At the wrist of a 142 kg balancing arm, the tool carrier hangs on the forearm's end and swings through about 110° as the arm folds. Design the pivot between them.

- The tool carrier has two plates, each 10 mm thick with a 25 mm bore; their inner faces are 66 mm apart.
- The forearm's eye, between them, has two sealed needle bearings without inner rings, for a 25 mm journal. They run from 11.5 to 28.5 mm either side of the middle.
- The eye must keep its 0.5 mm of play on each side when everything is tight.
- One end is closed by a 32 mm round cap, 5 mm thick, with an M8 x 20 countersunk screw.
- A payload 200 mm to the side puts 279 N·m across the bearings; the levelling rod adds about 1.5 kN.
- Indoors, greased for life, 1.5 million lifts. 100 a year.

The needles roll straight on this pin, so its surface is a bearing race. That decides the material: 16MnCr5, turned, case-hardened and ground to 24.98 mm. Strength is no issue. The side moment gives 3.7 kN at each plate and about 66 N·m in the pin, or 43 MPa.

A head 32 mm across and 4 mm thick stops it at one plate. The shank is 86 mm long, exactly the distance over both plates, so the cap seats on the pin's end and the screw can't squeeze the fork onto the eye.

Under the head, a run-out 2 mm long and 0.6 mm smaller in diameter lets the grinding wheel finish. It lies within the plate, away from the needles. The far end tapers to slip through the seals, and has an M8 thread 18 mm deep. Retaining compound keeps the pin from turning in the plates. Only head and end are plated.

CAD program (CadQuery, mm):

```python
"""Wrist pin, along z. Its head lies under z = 0, the outside of one plate; the middle between the plates is at z = 43."""

import math
import cadquery as cq

PITCH = {4: 0.7, 5: 0.8, 6: 1, 8: 1.25, 10: 1.5, 12: 1.75, 16: 2, 20: 2.5, 24: 3}
G38, G18 = 16.66, 9.73  # ISO 228 G3/8 and G1/8
PITCH.update({G38: 1.337, G18: 0.907})
CORE = {4: 3.3, 5: 4.2, 6: 5, 8: 6.8, 10: 8.5, 12: 10.2, 16: 14, 20: 17.5, 24: 21, G38: 15.25, G18: 8.8}
GAP = 120
ROLLER_W = 25
PIN_D = 25
PIN_PLAY = 0.02
PIN_HEAD_D = 32
PIN_HEAD = 4
PIN_TAP = 18
PIN_SHORT, PIN_RELIEF = 1, (0.6, 2)  # taken off the length of the arm's 20 mm pins, not of this one; run-out for the grinding wheel, off the diameter and along
NEEDLE_W = 30
WRIST_NEEDLE_W = 17
THRUST_T = 1.5
THRUST_IN = 2.5
FORK_PLAY = 0.5
EYE_IN = THRUST_T + FORK_PLAY
PLAIN_FLANGE = (35, 1.5)
GUIDE_PLAY = 0.2
TUBE = 50
CHEEK_T = 16
LINK_T = 10
HUB_HALF = TUBE / 2 + CHEEK_T + EYE_IN  # inside of short links and carriage
GUIDE_T = GAP / 2 - GUIDE_PLAY - HUB_HALF - LINK_T
ROLLER_IN = HUB_HALF + LINK_T + GUIDE_T
ELBOW_T = 10
MAIN_EYE_W = 2 * (THRUST_IN + NEEDLE_W)
ELBOW_HALF = MAIN_EYE_W / 2 + THRUST_T + FORK_PLAY / 2 + ELBOW_T  # outside of the elbow plates
FORK_HALF = ELBOW_HALF + PLAIN_FLANGE[1] + FORK_PLAY / 2  # inside of straps and rod fork
WRIST_HALF = FORK_HALF - NEEDLE_W + WRIST_NEEDLE_W  # inside of the wrist plates
AXLE_HALF = ROLLER_IN + ROLLER_W
PINS = {"Axle": AXLE_HALF, "Low axle": AXLE_HALF, "Link pin": HUB_HALF + LINK_T, "Arm pin": FORK_HALF + LINK_T, "Wrist pin": WRIST_HALF + LINK_T, "Level pin": WRIST_HALF + LINK_T,
        "Rod pin": ELBOW_HALF - PIN_HEAD}


def drill_depth(m, depth, pitch=None):
    return math.ceil(depth + 2 * (pitch or PITCH[m]))


def tapped(body, m, depth, pitch=None):
    """A blind thread, and its core hole under it; pitch, if it is a fine one."""
    body = body.faces(">Z").workplane().hole(m, depth)
    return body.faces(">Z").workplane().hole(m - pitch if pitch else CORE[m], drill_depth(m, depth, pitch))


def turned(points):
    """Revolves (diameter, z) points about z."""
    return cq.Workplane("XZ").polyline([(d / 2, z) for d, z in points]).close().revolve(360, (0, 0), (0, 1))


name = "Wrist pin"
d = PIN_D

ground, length, d = d == PIN_D, 2 * PINS[name] - PIN_SHORT * (d != PIN_D), d - PIN_PLAY
neck = [(d - PIN_RELIEF[0], 0), (d - PIN_RELIEF[0], PIN_RELIEF[1]), (d, PIN_RELIEF[1])] if ground else [(d, 0)]
part = turned([(0, -PIN_HEAD), (PIN_HEAD_D - 2, -PIN_HEAD), (PIN_HEAD_D, 1 - PIN_HEAD), (PIN_HEAD_D, 0), *neck, (d, length - 2), (d - 1.6, length), (0, length)])

result = tapped(part, 8, PIN_TAP)
```
